On a small vehicle's front suspension, a coil spring stands on the upper wishbone, with a rubber buffer hanging inside it. This part keeps the spring's foot in place and is what the buffer lands on.

- The wishbone is a 6 mm steel plate with a 10.2 mm hole, 52 mm from its pivot.
- The spring has 6.5 mm wire and is 29 mm inside. It rests on the plate.
- The buffer is 20 mm across. With the wishbone level, its lower face is 14 mm above the plate.
- The buffer should be touched when the wishbone has risen by about 8 degrees.
- In a hard bump the buffer presses with about 0.9 kN.
- Road spray and grit.
- Two per vehicle, 100 a year.

A round button with a pin does both jobs. I turn it from S235 bar, which welds readily to the wishbone, and coat it with that.

The head is 28 mm across, so the 29 mm spring drops over it with half a millimetre all round. Its height follows from the buffer. The buffer's outer edge is 62 mm from the pivot, and at 8 degrees the plate has risen there by 62 x tan 8° = 9 mm. Of the 14 mm gap 5 remain, and that is the head's height. It is also less than the wire's 6.5 mm, so only the first coil is held.

The pin is 10 mm thick and 4 mm long. It centres the button in the plate for welding and doesn't come through. A 1 mm chamfer leads the spring on. 0.9 kN on the buffer's 314 mm² is under 3 MPa.

CAD program (FreeCAD, mm):

```python
"""Spring spigot."""

import FreeCAD as App
import Part
from FreeCAD import Vector

SPIGOT_D = 28
SPIGOT_H = 5


def turned(profile):
    """Revolves (r, z) points about z."""
    points = [Vector(r, 0, z) for r, z in profile]
    face = Part.Face(Part.makePolygon(points + points[:1]))
    return face.revolve(Vector(0, 0, 0), Vector(0, 0, 1), 360)


def lead_in(part, size=0.5):
    """Chamfers the round edges at both ends of a turned piece."""
    circles = [e for e in part.Edges if isinstance(e.Curve, Part.Circle)]
    heights = [e.Curve.Center.z for e in circles]
    ends = (min(heights), max(heights))
    edges = [e for e in circles
             if any(abs(e.Curve.Center.z - z) < 1e-4 for z in ends)]
    return part.makeChamfer(size, edges)


def steps(z, *lengths):
    """Profile of a solid shaft from z on, through (diameter, up to z) steps."""
    profile = [(0, z)]
    for d, end in lengths:
        profile, z = profile + [(d / 2, z), (d / 2, end)], end
    return profile + [(0, z)]


p = turned(steps(-4, (10, 0), (SPIGOT_D, SPIGOT_H)))
p = lead_in(p, 1)

result = p
Part.show(result)
```
